Elbow body of a robot arm. Datum: elbow axis at mid-width; x forward, y across, z up.

- Swings 70° down and 110° up between two cheeks 112 mm apart.
- Drive side: reducer 79 mm across; its output face at y 20 has a 38 mm rim and six M5 threads on a 27 mm circle.
- Other side: bearing carrier on face y -55; 37 mm pilot, four M3 screws on 43.5 mm at 45°.
- Front, x 104: next housing on four M5 screws, 76 mm square about z 70; 5 mm dowels at y ±41, z 46.
- Inside: 40 mm square motor, axis z 109, x -13 to 75, on a 64 mm wide plate, fitted from the front; a 13.5 mm cable; two cable brackets (M3 at x -7, 3, 21, 31, y 17.5, z 48).
- A removable cover gives access.
- Stop pins on the cheek: 10 mm heads, y -56 to -50, radius 60, at -50° and -90°.
- Torque: 70 N m. 300 a year.

The body combines a drum on the elbow axis with a motor room above it. In A356 it is sand cast on its side round one core, then milled, tumbled and painted.

- The drum is 100 mm across and 110 mm wide, which leaves 1 mm to each cheek.
- An 8 mm web behind the reducer takes the output screws. At 70 N m each carries 70 / 0.0135 / 6 = 860 N.
- A 10 mm reamed hole in that web lines up the bearing carrier's seat, which is cut from the other side.
- Walls are 4.5 mm. The front is 10 mm thick round a mouth 66 mm wide and 87 mm high, which passes the motor and its plate. The mouth is open at the top, where it runs into the cover's seam.
- Behind the mouth, the motor's plate sits between the upper two bosses for the cover's screws. These are cast 65 mm apart, which alone would leave the 64 mm plate only 0.5 mm each side, and a sand casting can be 0.8 mm out. So the mouth is milled 30 mm deep, to 1 mm behind the plate, which trims the bosses and leaves 1 mm each side.
- The cover's seam slopes at 29°, so removing the cover opens top and rear together.
- Bosses at radius 60, at 35° and 145°, carry 16 mm polyurethane buffers. They meet the pins shortly after each end of the working range.

The part in CadQuery (millimetres):

```python
"""Elbow housing."""

import math
import cadquery as cq

WAYS = {"+X": (1, 0, 0), "-X": (-1, 0, 0), "+Y": (0, 1, 0), "-Y": (0, -1, 0)}
ACROSS = {"+X": "+Y", "+Y": "-X", "-Y": "+X"}
PITCH = {3: 0.5, 4: 0.7, 5: 0.8, 6: 1.0, 8: 1.25, 10: 1.5, 12: 1.0}  # ISO metric coarse, but M12 is fine
CLEAR = {3: 3.4, 4: 4.5, 5: 5.5, 6: 6.6, 8: 9, 10: 11}  # ISO 273, medium
FLIP = cq.Location((0, 0, 0), (1, 0, 0), 180)


class Holes:
    """Like holes. Each place lies on a hole's mouth, with its z out of the metal."""

    def __init__(self, places, d, depth, kind="drilled", blind=False, sink=()):
        self.places = places
        self.d = d
        self.depth = depth
        self.kind = kind  # or tapped, reamed
        self.blind = blind
        self.sink = sink  # counterbore: diameter, depth


class Seat:
    """A machined round recess with a flat floor. A fit is H7 and has a lead-in."""

    def __init__(self, place, d, depth, fit=False):
        self.place = place
        self.d = d
        self.depth = depth
        self.fit = fit


class Pocket:
    """A milled recess with round corners."""

    def __init__(self, place, length, width, corner, depth):
        self.place = place
        self.length = length
        self.width = width
        self.corner = corner
        self.depth = depth


def at(way, x=0, y=0, z=0):
    """A place whose z points that way."""
    return cq.Location(cq.Plane((x, y, z), WAYS[ACROSS[way]], WAYS[way]))


def pos(x, y, z=0):
    return cq.Location((x, y, z))


def up(height):
    return pos(0, 0, height)


def polar(radius, angle):
    return radius * math.cos(math.radians(angle)), radius * math.sin(math.radians(angle))


def ring(place, circle, count, start=0):
    return [place * pos(*polar(circle / 2, start + 360 * k / count)) for k in range(count)]


def corners(place, length, width):
    return [place * pos(i * length / 2, j * width / 2) for i, j in ((1, 1), (-1, 1), (-1, -1), (1, -1))]


def lifted(places, height):
    return [place * up(height) for place in places]


def opposite(places, height=0):
    """The same axes, seen from the other side."""
    return [place * up(height) * FLIP for place in places]


ELBOW_OFFSET = 70
STOCK = 2.5  # machining allowance of the castings
DRAFT, MOULD_DRAFT = 1.5, 0.6
LEAD_IN = 0.5
DOWEL_PRESS = 4.98


class Gear:
    """A strain wave unit."""

    def __init__(self, d, out_d, out_circle, out_screws):
        self.d = d
        self.out_d = out_d
        self.out_circle = out_circle
        self.out_screws = out_screws


GEAR_17 = Gear(d=79, out_d=38, out_circle=27, out_screws=6)
ELBOW_BUFFER_D = 16
BUFFER_BUSH = (10, 4)  # its diameter, and how deep it is let into the casting, which takes the blow in place of the screw
SHEET_T = 1.5
BRACKET_SCREW_Y = 11.5
BRACKET_SCREWS = [pos(x, BRACKET_SCREW_Y) for x in (-5, 5)]
BUFFER_Y = -48
DRIVE_3_Y = 20  # the reducer's output face
STOP_3_R = 60
ELBOW_R, ELBOW_DRUM_HALF, ELBOW_HALF, ELBOW_EDGE, ELBOW_WALL = 50, 55, 47, 18, 4.5
ELBOW_REAR, ELBOW_FRONT, ELBOW_CHIN, ELBOW_TOP = -68, 104, 22, 138
ELBOW_FRONT_T = 10
SEAM_SLOPE = 29
SEAM = cq.Location((-20, 0, 62), (0, 1, 0), -SEAM_SLOPE)  # where the cover meets the housing
ELBOW_COVER_TAPS = Holes([SEAM * pos(u, v) for u in (-22, 102) for v in (-37.5, 37.5)], 3, 8, "tapped", True)
ELBOW_WEB_Y = 12
ELBOW_GEAR_ROOM = Seat(at("+Y", 0, ELBOW_DRUM_HALF), GEAR_17.d + 3, ELBOW_DRUM_HALF - DRIVE_3_Y - 2)
ELBOW_HUB_SEAT = Seat(at("+Y", 0, DRIVE_3_Y + 2), GEAR_17.out_d, 2, True)
ELBOW_HUB_HOLES = Holes(ring(at("+Y", 0, DRIVE_3_Y), GEAR_17.out_circle, GEAR_17.out_screws), CLEAR[5], DRIVE_3_Y - ELBOW_WEB_Y)
ELBOW_DATUM = Holes([at("+Y", 0, DRIVE_3_Y)], 10, ELBOW_HUB_HOLES.depth + 3, "reamed")  # sets the trunnion's seat in line with the reducer's
TRUNNION_PILOT = 37
TRUNNION_CIRCLE = 43.5
ELBOW_TRUNNION = at("-Y", 0, -ELBOW_DRUM_HALF)
ELBOW_TRUNNION_SEAT = Seat(ELBOW_TRUNNION, TRUNNION_PILOT, 10, True)
ELBOW_WEB_FACE = Seat(at("-Y", 0, ELBOW_WEB_Y - 3), TRUNNION_PILOT - 0.5, 3)
ELBOW_TRUNNION_TAPS = Holes(ring(ELBOW_TRUNNION, TRUNNION_CIRCLE, 4, 45), 3, 8, "tapped")
ELBOW_BUFFER_TAPS = Holes([at("-Y", x, BUFFER_Y, z) for x, z in (polar(STOP_3_R, 35), polar(STOP_3_R, 145))], 5, 13, "tapped", True, BUFFER_BUSH)
ELBOW_BUFFER_SEATS = [Seat(p, ELBOW_BUFFER_D + 2, 3) for p in lifted(ELBOW_BUFFER_TAPS.places, 3)]
ELBOW_MARK = ELBOW_TRUNNION * pos(3 - ELBOW_R, 0)
ELBOW_SHELF = pos(12, 17.5, 48)  # over the reducer, for two cable brackets
ELBOW_SHELF_FACE = Pocket(ELBOW_SHELF * up(STOCK), 60, 24, 8.5, STOCK)
ELBOW_BRACKETS = [
    ELBOW_SHELF * cq.Location((14, -BRACKET_SCREW_Y, SHEET_T), (0, 1, 0), 180),
    ELBOW_SHELF * cq.Location((-14, BRACKET_SCREW_Y, 0), (0, 0, 1), 180),
]  # one hangs, one stands
ELBOW_BRACKET_TAPS = Holes([*opposite([ELBOW_BRACKETS[0] * p for p in BRACKET_SCREWS], SHEET_T), *[ELBOW_BRACKETS[1] * p for p in BRACKET_SCREWS]], 3, 6, "tapped", True)
ELBOW_MOUTH = Pocket(at("+X", ELBOW_FRONT, 0, 88), 66, 88, 6.5, 30)  # passes the roll motor, and trims the cover's bosses beside the motor's plate
ROLL_SCREWS = 76
ELBOW_FRONT_TAPS = Holes(corners(at("+X", ELBOW_FRONT, 0, ELBOW_OFFSET), ROLL_SCREWS, ROLL_SCREWS), 5, 10, "tapped", True)
ELBOW_PINS = Holes([at("+X", ELBOW_FRONT, y, ELBOW_OFFSET - 24) for y in (-41, 41)], DOWEL_PRESS, 6, "reamed", True)


def disc(place, d, height, taper=0):
    return cq.Workplane(cq.Plane(place)).circle(d / 2).extrude(height, taper=taper)


def slab(place, length, width, corner, depth):
    """A block with round corners, down from its place."""
    block = cq.Workplane("XY").rect(length, width).extrude(-depth).edges("|Z").fillet(corner)
    return cq.Workplane(obj=block.val().moved(place))


def turned(place, profile):
    """A turned section (r, z), about the z of its place."""
    body = cq.Workplane("XZ").polyline(profile).close().revolve(360, (0, 0, 0), (0, 1, 0))
    return cq.Workplane(obj=body.val().moved(place))


def pilot_drill(holes):
    """The drill that goes before the tap or reamer: its diameter, and how deep it cuts in full."""
    if holes.kind == "tapped":
        return round(holes.d - PITCH[holes.d], 1), holes.depth + holes.blind * 2 * PITCH[holes.d]
    if holes.kind == "reamed":
        return round(holes.d - 0.2, 1), holes.depth + holes.blind
    return holes.d, holes.depth


def drill(part, *patterns):
    for holes in patterns:
        r = holes.d / 2
        steps = [(holes.sink[0] / 2, 0), (holes.sink[0] / 2, -holes.sink[1]), (r, -holes.sink[1])] if holes.sink else [(r, 0)]
        steps.append((r, -holes.depth))
        d, depth = pilot_drill(holes)
        if holes.blind and d < holes.d:
            steps += [(d / 2, -holes.depth), (d / 2, -depth)]
        point = depth + holes.blind * d / 2 / math.tan(math.radians(70))
        for place in holes.places:
            part = part.cut(turned(place, [(0, 0), *steps, (0, -point)]))
    return part


def bore(part, *seats):
    for seat in seats:
        r = seat.d / 2
        mouth = [(r + LEAD_IN, 0), (r, -LEAD_IN)] if seat.fit else [(r, 0)]
        part = part.cut(turned(seat.place, [(0, 0), *mouth, (r, -seat.depth), (0, -seat.depth)]))
    return part


def mill(part, *pockets):
    for pocket in pockets:
        part = part.cut(slab(pocket.place, pocket.length, pocket.width, pocket.corner, pocket.depth))
    return part


def face_off(part, *places):
    """Takes away all that stands beyond each place."""
    for place in places:
        part = part.cut(cq.Workplane(cq.Plane(place)).rect(900, 900).extrude(300))
    return part


def leaning(outline, y):
    """Tips a side at y inward about the cover's seam, for the mould's draft."""
    start, end = (cq.Vector(*(SEAM * pos(u, y)).toTuple()[0]) for u in (0, 1))
    return outline.rotate(start, end, math.copysign(MOULD_DRAFT, y))


def elbow_outline(y, inset):
    """Side view of the elbow housing with its cover. It runs on past the front face, and down into the drum."""
    front = ELBOW_FRONT + 50
    points = [(front, ELBOW_CHIN), (front, ELBOW_TOP + 1), (ELBOW_REAR, ELBOW_TOP - 2), (ELBOW_REAR, 24), (-25, -30), (36, -30), (52, ELBOW_CHIN)]
    side = cq.Face.makeFromWires(cq.Wire.makePolygon([cq.Vector(x, y, z) for x, z in points], close=True))
    outline = side.fillet2D(24, side.Vertices()).outerWire()
    return outline.offset2D(-inset)[0] if inset else outline


def elbow_body(wall):
    """A body with flat sides and round edges, drafted both ways from y = 0."""
    half = ELBOW_HALF - wall
    lean = wall + half * math.tan(math.radians(DRAFT))
    near, far = (leaning(elbow_outline(y, lean), y) for y in (-half, half))
    body = cq.Solid.makeLoft([near, elbow_outline(0, wall), far], True)
    return cq.Workplane(obj=body).faces("<Y or >Y").edges().fillet(ELBOW_EDGE - wall)


def elbow_skin():
    end = ELBOW_DRUM_HALF + STOCK
    drum = turned(at("+Y"), [(0, -end), (ELBOW_R - 1.2, -end), (ELBOW_R, 0), (ELBOW_R - 1.2, end), (0, end)])
    skin = elbow_body(0).union(drum)
    for place in ELBOW_BUFFER_TAPS.places:
        skin = skin.union(disc(place * up(-8), ELBOW_BUFFER_D + 1.5, 10, taper=3))
    return skin


def elbow_room():
    """The core: the drum's cable side and the room of the roll motor"""
    room = (
        face_off(elbow_body(ELBOW_WALL), at("+X", ELBOW_FRONT - ELBOW_FRONT_T))
        .union(disc(at("+Y", 0, 8 - ELBOW_DRUM_HALF), 2 * (ELBOW_R - ELBOW_WALL - 1), 70))
        .cut(disc(at("+Y", 0, ELBOW_WEB_Y + 3), GEAR_17.d + 13, 50))
        .cut(disc(at("+Y", 0, ELBOW_WEB_Y - 2), 42, 6, taper=-30))
        .cut(slab(ELBOW_SHELF_FACE.place, 48, 13, 3, 15))
    )
    for place in ELBOW_COVER_TAPS.places:
        outward = math.copysign(4, place.toTuple()[0][1])
        room = room.cut(slab(place * pos(0, outward, 5), 10, 18, 4.5, 19))
    for taps, d in ((ELBOW_BUFFER_TAPS, 15), (ELBOW_FRONT_TAPS, 13)):
        for place in taps.places:
            room = room.cut(disc(place, d, -taps.depth - 5))
    return room


housing = face_off(elbow_skin(), SEAM, at("+X", ELBOW_FRONT), at("+Y", 0, ELBOW_DRUM_HALF), ELBOW_TRUNNION)
housing = housing.cut(elbow_room())
housing = bore(housing, ELBOW_GEAR_ROOM, ELBOW_HUB_SEAT, ELBOW_TRUNNION_SEAT, ELBOW_WEB_FACE, *ELBOW_BUFFER_SEATS)
housing = mill(housing, ELBOW_SHELF_FACE, ELBOW_MOUTH)
# A zero mark. Each axis has a pair, which takes one 2 mm blade with the arm upright and the wrist straight
housing = housing.cut(cq.Workplane(cq.Plane(ELBOW_MARK)).slot2D(8, 2).extrude(-1.5))
housing = drill(housing, ELBOW_DATUM, ELBOW_HUB_HOLES, ELBOW_TRUNNION_TAPS, ELBOW_BUFFER_TAPS, ELBOW_BRACKET_TAPS, ELBOW_FRONT_TAPS, ELBOW_PINS, ELBOW_COVER_TAPS)

result = housing
```
